Fixed shell of a small servo motor, used indoors. Depths run from its open front rim.
- Gear unit: 50.975 mm pilot, depth 0 to 7.4, centred within 0.03 mm; M2 threads at depth 3.5, at 90, 210 and 330°, countersunk to 2.9 mm for the feet of the screw heads.
- Stator: 26 mm bore, flat 12.7 mm from the axis at 0°, depth 17.8 to 22.7; coils end at 24.2.
- Rotor: 48 mm across, depth 14.6 to 23.1; its 7 mm flanged bearing seats at 16.8.
- Encoder wheel, 9.45 mm off-axis at 180°: two 5 mm flanged bearings, seats at 17.8 and 23.1; behind them a 7.2 mm cup from depth 23.9 and a 9.6 mm gear at 25.9 to 26.9, meeting the rotor's of 10.5.
- Terminal board: 19 x 7.4 mm, round-ended, 18.9 mm out at 120°, depth 24.2 to 25.4.
- Drive board at depth 28, cover at 29 with a 50.94 mm spigot that reaches in to 28; M2 screws 18.4 and 24 mm out, at 75, 165, 255 and 345°.
- Torque 0.28 N m; outside under 60 mm; 2,000 a year.

The sun gear on the rotor must run centrally in the gear unit, so the rotor bearing's seat and the 51 mm front bore are turned in one holding. 6061 bar suits that and keeps the shell light; both ends are then milled and the part is anodised black.

The outside is 53 mm, which leaves a 1 mm wall at the bore. Inside, a 50.8 mm well clears the rotor by 1.4 mm all round. A 25.94 mm hub carries the stator, with a flat to key it and a 28 mm shoulder behind.

The hub is hollowed to 24 mm for the encoder gears. A 7.4 mm wide boss stays inside for the wheel's two bearings. A 1 mm wall closes the motor 0.8 mm behind the coils. Its window has 0.1 mm of play all round and clocks the terminal board.

Behind the wall, four lobes take the board and cover screws. Three countersinks bring the radial screw heads about flush with the outside.

The part in build123d (millimetres):

```python
"""Barrel. The open front rim is at z = -3 and the rear lies toward -z, so depth d is at z = -3 - d; angles count from x toward y."""

from math import cos, radians, sin
from build123d import *

BODY_D = 53
FRONT_SEAM = -3
REAR_SEAM = -32
SEAM_BREAK = 0.15
LEAD = 0.3  # lead-in of seats and spigots
PLAY = 0.06  # of a spigot in its bore, on the diameter
SLOT_ANGLES = (90, 210, 330)
SCREW_D = 2
SCREW_CLEAR = 2.4
RADIAL_Z, RADIAL_SINK = -6.5, 4.5
RADIAL_ANGLES = SLOT_ANGLES
RADIAL_LENGTH = 4
HOLE_BREAK = 0.2
ROTOR_BEARING, ROTOR_BEARING_FLANGE = (3, 7, 3), (8.1, 0.8)  # F683; the rotor's second bearing is in the gear unit
WHEEL_BEARING, WHEEL_BEARING_FLANGE = (2, 5, 2.5), (6.2, 0.6)  # MF52
MODULE = 0.3
BARREL_BORE = 51
STATOR_BORE = 26
STATOR_FLAT = 12.7
SHEET_T, SHEETS, STATOR_FRONT = 0.35, 14, -20.8
STACK = SHEETS * SHEET_T
STATOR_REAR = STATOR_FRONT - STACK
COIL_END = 1.5
COIL_REAR = STATOR_REAR - COIL_END
DISC_GAP, WALL_GAP = 0.7, 0.8  # from the coils' ends to the rotor disc and to the stator wall
DISC_REAR = STATOR_FRONT + COIL_END + DISC_GAP
WAVE_T = 0.4
PLUG_ANGLE, TERMINAL_R, TERMINAL, TERMINAL_PLAY = 120, 18.9, (19, 7.4, 1.2), 0.1  # long, wide, thick; its window in the stator wall clocks it
WELL_D, NOSE_D, HUB_SHOULDER_D, WALL_T = 50.8, 10, 28, 1
NOSE_FRONT = DISC_REAR - WAVE_T - ROTOR_BEARING_FLANGE[1]
WALL_FRONT = COIL_REAR - WALL_GAP
WALL_REAR = WALL_FRONT - WALL_T
HUB_CAVITY_R, HUB_FLOOR = 12, DISC_REAR - WAVE_T - ROTOR_BEARING[2]
BOSS_W, BOSS_REAR = 7.4, -26.1  # round the encoder wheel's bearings
BAY_D = 49.4  # the room of the board
LOBE_W, MILL_CORNER = 4.4, 2.2
PINION_TEETH = 33
WHEEL_TEETH = 30
TRAIN_W = 1
TRAIN_REAR = -29.9
TRAIN_FRONT = TRAIN_REAR + TRAIN_W
WHEEL_R, WHEEL_ANGLE = MODULE * (PINION_TEETH + WHEEL_TEETH) / 2, 180
WHEEL_ROOM = 0.3
CUP_WALL = 0.6
WHEEL_CUP = (6, -27.5)
COVER_SCREW_R = 24
COVER_ANGLES = (75, 165, 255, 345)
BOARD_T = 1
BOARD_SCREW_R = 18.4
BOARD_FRONT = REAR_SEAM + BOARD_T
STANDING, REARWARD = (Align.CENTER, Align.CENTER, Align.MIN), Rot(180, 0, 0)


def polar(radius, angle):
    return radius * cos(radians(angle)), radius * sin(radians(angle))


def circle_of(radius, angles, z=0):
    return [(*polar(radius, angle), z) for angle in angles]


def across_plug(radius, aside):
    """A point so far out toward the terminal board, and so far to its side."""
    (x, y), (u, v) = polar(radius, PLUG_ANGLE), polar(aside, PLUG_ANGLE + 90)
    return x + u, y + v


WHEEL_AT = polar(WHEEL_R, WHEEL_ANGLE)
TERMINAL_ENDS = [across_plug(TERMINAL_R, side * (TERMINAL[0] - TERMINAL[1]) / 2) for side in (-1, 1)]


def section(*corners):
    """The half section of a turned piece as (radius, z), from corners (diameter, z) or (diameter, z, chamfer)."""
    plain = [Vector(corner[0] / 2, corner[1]) for corner in corners]
    points = []
    for k, (corner, at) in enumerate(zip(corners, plain)):
        sides = (plain[k - 1], plain[(k + 1) % len(plain)])
        points += [at + (side - at).normalized() * corner[2] for side in sides] if len(corner) > 2 else [at]
    return [(round(point.X, 4), round(point.Y, 4)) for point in points]


def upright(points):
    with BuildSketch(Plane.XZ) as sketch:
        Polygon(*points, align=None)
    return sketch.sketch


def level(z):
    return Plane.XY.offset(z)


def tip_d(teeth, shift):
    return MODULE * (teeth + 2 + 2 * shift)


def milled(shape, corner):
    """A room's outline with the round corners that an end mill leaves."""
    return offset(offset(shape, -corner, mode=Mode.PRIVATE), corner, mode=Mode.PRIVATE)


def radial_plane(angle, radius):
    """On the outside of the body at a radial screw, looking out."""
    return Plane(origin=(*polar(radius, angle), RADIAL_Z), x_dir=(0, 0, 1), z_dir=(*polar(1, angle), 0))


BARREL = section(
    (0, NOSE_FRONT), (NOSE_D, NOSE_FRONT), (NOSE_D, STATOR_FRONT), (STATOR_BORE - PLAY, STATOR_FRONT, LEAD), (STATOR_BORE - PLAY, STATOR_REAR),
    (HUB_SHOULDER_D, STATOR_REAR), (HUB_SHOULDER_D, WALL_FRONT), (WELL_D, WALL_FRONT), (WELL_D, NOSE_FRONT), (BARREL_BORE, NOSE_FRONT),
    (BARREL_BORE, FRONT_SEAM, LEAD), (BODY_D, FRONT_SEAM, SEAM_BREAK), (BODY_D, REAR_SEAM, SEAM_BREAK), (BARREL_BORE, REAR_SEAM, LEAD),
    (BARREL_BORE, BOARD_FRONT), (0, BOARD_FRONT))


def stator_seat(diameter):
    """The hub's outline and the stator's bore: a flat keys them."""
    with BuildSketch() as seat:
        Circle(diameter / 2)
        with Locations((STATOR_FLAT - (STATOR_BORE - diameter) / 2, 0)):
            Rectangle(STATOR_BORE, STATOR_BORE, align=(Align.MIN, Align.CENTER), mode=Mode.SUBTRACT)
    return seat.sketch


def board_bay():
    """The room behind the stator wall; four lobes carry the board's and the cover's screws."""
    with BuildSketch() as bay:
        Circle(BAY_D / 2)
        with PolarLocations(BAY_D / 2, len(COVER_ANGLES), COVER_ANGLES[0]):
            SlotCenterToCenter(BAY_D - 2 * BOARD_SCREW_R, LOBE_W, mode=Mode.SUBTRACT)
    return milled(bay.sketch, MILL_CORNER)


def hub_deep():
    """The deep part of the hub's cavity; a boss stays for the encoder wheel's bearings."""
    with BuildSketch() as deep:
        Circle(HUB_CAVITY_R)
        with Locations(Rot(0, 0, WHEEL_ANGLE) * Pos(WHEEL_R + BOSS_W / 2, 0)):
            SlotCenterToCenter(BOSS_W, BOSS_W, mode=Mode.SUBTRACT)
    return milled(deep.sketch, MILL_CORNER)


def terminal_outline(play=0):
    with BuildSketch() as outline:
        with Locations(polar(TERMINAL_R, PLUG_ANGLE)):
            SlotOverall(TERMINAL[0] + 2 * play, TERMINAL[1] + 2 * play, rotation=PLUG_ANGLE + 90)
    return outline.sketch


WHEEL_ROOMS = [(WHEEL_BEARING_FLANGE[0] + HOLE_BREAK, BOSS_REAR), (WHEEL_CUP[0] + 2 * (CUP_WALL + WHEEL_ROOM), WHEEL_CUP[1] + CUP_WALL + WHEEL_ROOM),
               (tip_d(WHEEL_TEETH, 0) + 2 * WHEEL_ROOM, TRAIN_FRONT + WHEEL_ROOM)]
TERMINAL_WINDOW_W = TERMINAL[1] + 2 * TERMINAL_PLAY

with BuildPart() as barrel:
    revolve(upright(BARREL), Axis.Z)
    with BuildSketch(level(STATOR_REAR)):
        Circle(HUB_SHOULDER_D / 2)
        add(stator_seat(STATOR_BORE - PLAY), mode=Mode.SUBTRACT)
    extrude(amount=STACK, mode=Mode.SUBTRACT)
    # the board's bay and the encoder gears' cavity
    extrude(level(WALL_REAR) * board_bay(), REAR_SEAM - WALL_REAR, dir=(0, 0, 1), mode=Mode.SUBTRACT)
    with BuildSketch(level(BOSS_REAR)):
        Circle(HUB_CAVITY_R)
    extrude(amount=WALL_REAR - BOSS_REAR, mode=Mode.SUBTRACT)
    extrude(level(HUB_FLOOR) * hub_deep(), BOSS_REAR - HUB_FLOOR, dir=(0, 0, 1), mode=Mode.SUBTRACT)
    for diameter, floor in WHEEL_ROOMS:
        with BuildSketch(level(floor)):
            with Locations(WHEEL_AT):
                Circle(diameter / 2)
        extrude(amount=WALL_REAR - floor, mode=Mode.SUBTRACT)
    # the terminal board's window, with a lead-in at each end
    extrude(level(WALL_REAR) * terminal_outline(TERMINAL_PLAY), WALL_T, dir=(0, 0, 1), mode=Mode.SUBTRACT)
    with Locations(*[(*at, WALL_FRONT - HOLE_BREAK) for at in TERMINAL_ENDS]):
        Cone(TERMINAL_WINDOW_W / 2, TERMINAL_WINDOW_W / 2 + HOLE_BREAK, HOLE_BREAK, align=STANDING, mode=Mode.SUBTRACT)
    # seats and screw holes; those under the coils are countersunk, so that no burr stands up
    with Locations((0, 0, NOSE_FRONT)):
        CounterSinkHole(ROTOR_BEARING[1] / 2, ROTOR_BEARING[1] / 2 + HOLE_BREAK, counter_sink_angle=90)
    with Locations((*WHEEL_AT, STATOR_FRONT), Pos(*WHEEL_AT, BOSS_REAR) * REARWARD):
        CounterSinkHole(WHEEL_BEARING[1] / 2, WHEEL_BEARING[1] / 2 + HOLE_BREAK, counter_sink_angle=90)
    with Locations(*circle_of(COVER_SCREW_R, COVER_ANGLES)):
        Hole(SCREW_D / 2)
    with Locations(*circle_of(BOARD_SCREW_R, COVER_ANGLES, WALL_FRONT)):
        CounterSinkHole(SCREW_D / 2, SCREW_CLEAR / 2, counter_sink_angle=90)
    with Locations(*[radial_plane(angle, BODY_D / 2) for angle in RADIAL_ANGLES]):
        CounterSinkHole(SCREW_CLEAR / 2, RADIAL_SINK / 2, depth=RADIAL_LENGTH, counter_sink_angle=90)

result = barrel.part
```
